The roller conveyor beside our pallet stacker stands on two pairs of legs. Each pair needs a member across it to keep the legs upright when a truck nudges the stack.

Legs: 50 mm square steel tube, facing sides 900 mm apart, tops at 623 mm above the floor. Their levelling feet are anchored, but pivot on a ball 13.5 mm above the floor, so they give no stiffness. The member is welded in at a height of 345 mm, centred on the legs.

A 500 kg stack slides on the rollers once the sideways push reaches about 1,470 N. Both pairs of legs share that, but unevenly: they stand 1,400 mm apart, and a stack that has just left the stacker's chains has its middle 505 mm from the midpoint between them. Treat the legs' tops as hinged.

The frame is painted after welding. Plan for 20 members a year.

With hinged feet and tops, the tie alone keeps the legs square, so it works in bending at its ends. The pair nearer the stack takes 1,470 N × (700 + 505) / 1,400 = 1,265 N, each leg 633 N. The moment at a joint is 633 N × (331 + 278) mm = 385 N m.

I use rectangular tube, 50 x 30 x 3 in S235, lying flat. Its section modulus for this bending is about 3,800 mm³, which gives 101 MPa, under half the steel's yield strength of 235 MPa. Lying flat, it is as wide as the legs, so the weld can run along the full width of the leg's face.

It is sawn square to 900 mm and needs no other shaping. The legs close both ends, so a 6 mm hole lets out the air that welding heats. The hole is in the underside, 80 mm from one end, where dust can't fall in.

The model, in CadQuery:

```python
"""Conveyor tie. It lies along z, with its middle at the origin; y points up."""

import cadquery as cq

VENT = 6  # lets the air out of a tube that is welded shut
VENT_AT = 80
LANE_W = 1000
STAND = 50
STAND_WALL = 3
STAND_TIE_H = 30


def box_tube(w, h, wall, length):
    """A length of cold-formed tube along z, centred."""
    bore = cq.Workplane("XY").box(w - 2 * wall, h - 2 * wall, length).edges("|Z").fillet(wall)
    return cq.Workplane("XY").box(w, h, length).edges("|Z").fillet(2 * wall).cut(bore)


length = LANE_W - 2 * STAND
vent = (
    cq.Workplane("XZ", origin=(0, -STAND_TIE_H / 2, length / 2 - VENT_AT))
    .circle(VENT / 2)
    .extrude(-2 * STAND_WALL)
)
tie = box_tube(STAND, STAND_TIE_H, STAND_WALL, length).cut(vent)

result = tie
```
